Turning a handwheel has to shift a small slider along an air cylinder and so set the dose of a filling machine; 1 mm of slider is 3.85 ml. You're designing the screw between them.

Measure from the inner face of the front plate. The rear plate's inner face is at 371. Both plates are 16 thick, with reamed 8 mm holes in line. The slider has an M10 x 1.5 thread, is 20 long, and its middle travels from 53 to 297. The handwheel goes outside the rear plate: its hub has an 8 mm bore, 25 deep, and an M4 set screw 11 from the hub's face. The distance between the plates varies a little from one machine to the next. Loads are hand torque only. It gets splashed. 600 a year.

One turn is 1.5 mm, or 5.8 ml, fine enough to set by hand, and a single-start thread doesn't run back. I use 304 because of the splashing. The M10 thread is rolled over 369 mm, which is quick on a long slender bar; then both ends are turned to 7.95 mm journals.

The screw is located at the rear only. Its shoulder and the handwheel's hub take the rear plate between them, with 0.2 mm of play on each side. That leaves 1.8 mm free at the front, so the plates' spacing needn't be exact. The front journal is 17 long and reaches 15.2 mm into its plate.

The rear journal is 40 long: 16.4 to pass the plate and the play, and 23.6 in the hub. A flat 12 mm long, 3.5 from the axis, lies under the set screw, so the wheel can't slip and a burr doesn't jam the bore.

CAD program (CadQuery, mm):

```python
"""Lead screw. z = 0 is the front end of its thread, 1.8 from the front plate's inner face; z runs toward the handwheel."""

import cadquery as cq

PLATE_T = 16
STROKE = 275
DRIVE_L = 96 + STROKE
LEAD_L, JOURNAL, JOURNAL_L, LEAD_FLAT = DRIVE_L - 2, 7.95, (17, 40), (3.5, 12)
WHEEL_GAP, HUB_SCREW_Z = 0.2, 11  # the lead screw's shoulder and the handwheel's hub locate it on the rear plate
WHEEL_SCREW_Z = PLATE_T + 2 * WHEEL_GAP + HUB_SCREW_Z

screw = (
    cq.Workplane("XY", origin=(0, 0, -JOURNAL_L[0]))
    .circle(JOURNAL / 2)
    .extrude(JOURNAL_L[0] + LEAD_L + JOURNAL_L[1])
    .faces("<Z or >Z")
    .edges()
    .chamfer(0.5)
    .union(cq.Workplane("XY").circle(10 / 2).extrude(LEAD_L))
)

# flat for the handwheel's set screw
flat = cq.Workplane("XY").box(10, 2, LEAD_FLAT[1]).translate((0, LEAD_FLAT[0] + 1, LEAD_L + WHEEL_SCREW_Z))

result = screw.cut(flat)
```
